- Seals the end of a hollow aluminium vacuum bar against its screwed-on cap.
- Both faces are flat and 100 x 50. The bar's walls are 4 thick; thicker lands in its upper corners reach 22 in from each side.
- Four M5 screws pass through, at 86 x 37 about the centre.
- Some caps take the bar's vacuum through a 4.5 hole at their centre, which must stay open.
- Vacuum down to -20 kPa; room temperature, wood dust, a trace of oil.
- The joint closes to a gap of 0.8.
- 360 a year.

I use 1 mm NBR sheet, which stands the trace of oil. Closed to 0.8 mm it is squeezed by a fifth, enough to fill the marks of saw and cutter on two flat faces.

The outline follows the joint, 100 x 50 mm with 2 mm corners, so the gasket can be lined up by eye. Four 5.5 mm holes let the screws through and hold it in place while the cap goes on.

In the middle is a window of 56 x 25 mm. It is as wide as the space between the bar's lands, so the rubber covers the lands right across, and it leaves the cap's small central hole well clear. Above and below, a 12.5 mm border covers the thin walls with plenty to spare if the gasket sits askew.

At 360 a year laser cutting needs no tool, and a cutting die would save little.

The part in CadQuery (millimetres):

```python
"""Cap gasket."""

import cadquery as cq

CLEAR = {4: 4.5, 5: 5.5, 6: 6.6, 8: 9, 10: 11, 12: 13.5, 16: 17.5}
BAR_W = 100
BAR_H = 50
BAR_LAND = 22
BAR_CAP_HOLES = (86, 37)
GASKET_T = 1


def rounded(w, h, r):
    return cq.Sketch().rect(w, h).vertices().fillet(r)


gasket = (
    cq.Workplane("XY")
    .placeSketch(rounded(BAR_W, BAR_H, 2))
    .extrude(GASKET_T)
    .cut(
        cq.Workplane("XY")
        .placeSketch(rounded(BAR_W - 2 * BAR_LAND, BAR_H / 2, 3))
        .extrude(GASKET_T)
    )
    .cut(
        cq.Workplane("XY")
        .rarray(*BAR_CAP_HOLES, 2, 2)
        .circle(CLEAR[5] / 2)
        .extrude(GASKET_T)
    )
)

result = gasket
```
